At the top of a drone's mast sits a satellite receiver with a built-in compass. A piece is needed to join the two.

- Mast: solid rod, 6 mm in diameter, upright, sawn square at the top.
- Receiver: a puck 80 mm across and 19 mm high, 50 g, with a flat underside and no screw holes. Its lead leaves the underside 33 mm from the mast's axis.
- The compass must not be disturbed.
- Side loads of 2 g in flight, about 1 N at the puck, and vibration from the rotors.
- Outdoors in rain and sun.
- It need not come apart again.
- Quantity: 50 a year.

Neither neighbour offers a thread, so both joints are glued, and the piece is mostly glue area. It is round throughout, which makes it a short turning job from bar. Aluminium 6061 is non-magnetic, as the compass requires, and stands the weather bare.

A disc 30 mm across gives about 700 mm² under the puck and stays well inside the lead at 33 mm. It is 2 mm thick. Below it a 9 mm stem has a socket 6.1 mm wide and 9 mm deep, which leaves 0.05 mm a side for glue and holds the rod over one and a half diameters, so the disc sits square. The stem's wall is 1.45 mm. A 1 mm radius joins stem and disc, where vibration would otherwise find a sharp corner. The socket's mouth is chamfered so that the rod doesn't scrape off the glue.

The part in CadQuery (millimetres):

```python
"""Mast head."""

import cadquery as cq

MAST_D = 6
MAST_HEAD = (9, 13, 30, 2, 9)  # stem, height, disc, its thickness, depth of the socket
LEAD_IN = 0.3

stem, high, disc, t, socket = MAST_HEAD
head = (
    cq.Workplane("XZ")
    .lineTo(stem / 2, 0)
    .lineTo(stem / 2, high - t - 1)
    .threePointArc(
        (stem / 2 + 1 - 0.5**0.5, high - t - 1 + 0.5**0.5),
        (stem / 2 + 1, high - t),
    )
    .lineTo(disc / 2, high - t)
    .lineTo(disc / 2, high)
    .lineTo(0, high)
    .close()
    .revolve(360, (0, 0, 0), (0, 1, 0))
    .cut(cq.Workplane("XY").circle(MAST_D / 2 + 0.05).extrude(socket))
    .faces("<Z")
    .edges()
    .chamfer(LEAD_IN)
)

result = head
```
